On top of a robot's aluminium elbow housing, a conduit 30 mm across with a laser fibre and hoses has to be held up clear of the moving forearm. Design the upright that it is tied to. The housing offers a faced boss with an M16 thread, 26 mm deep. The tie sits 105 mm above the boss, and the integrator may want to move it up. Allow for a side pull of 100 N from the swinging conduit. The same thread takes a lifting eye when the robot is hoisted, so the upright must come out with hand tools. The shop is indoors, with welding spatter; 300 a year.

A straight 16 mm bar matches the thread and needs no welded foot. It is C45 in coil or bar, straightened and cut to length on the bending machine with no bend in it, then threaded at one end and zinc plated against rust.

The pull makes 100 N x 105 mm = 10.5 N m at the boss. On the thread's core of about 13.5 mm that is some 43 MPa, far below what C45 bears. With the tie moved to the very top, 100 N x 226 mm = 22.6 N m makes some 94 MPa, still under a third of C45's yield point of about 340 MPa.

The bar goes 22 mm into the boss, so it doesn't bottom in the 26 mm thread. The thread runs on for 12 mm above the face, where a thin M16 nut locks it. Undoing the nut frees the post for the lifting eye.

It stands 226 mm high, so the tie can be moved up by more than 100 mm. The shank is plain, and both ends have 0.5 mm chamfers.

The part in OpenSCAD (millimetres):

```openscad
// Cable post.

$fn = 96;

LEAD = 0.5; // chamfer at both ends of the post

POST_D = 16;
POST_THREAD = 22;
POST_HEIGHT = 226;

// Profile corners up the outside of a round, chamfered at both ends.
function rim(r, z0, z1, c = LEAD) =
    [[r - c, z0], [r, z0 + c], [r, z1 - c], [r - c, z1]];

rotate_extrude()
    polygon(concat(
        [[0, -POST_THREAD]],
        rim(POST_D / 2, -POST_THREAD, POST_HEIGHT),
        [[0, POST_HEIGHT]]
    ));
```
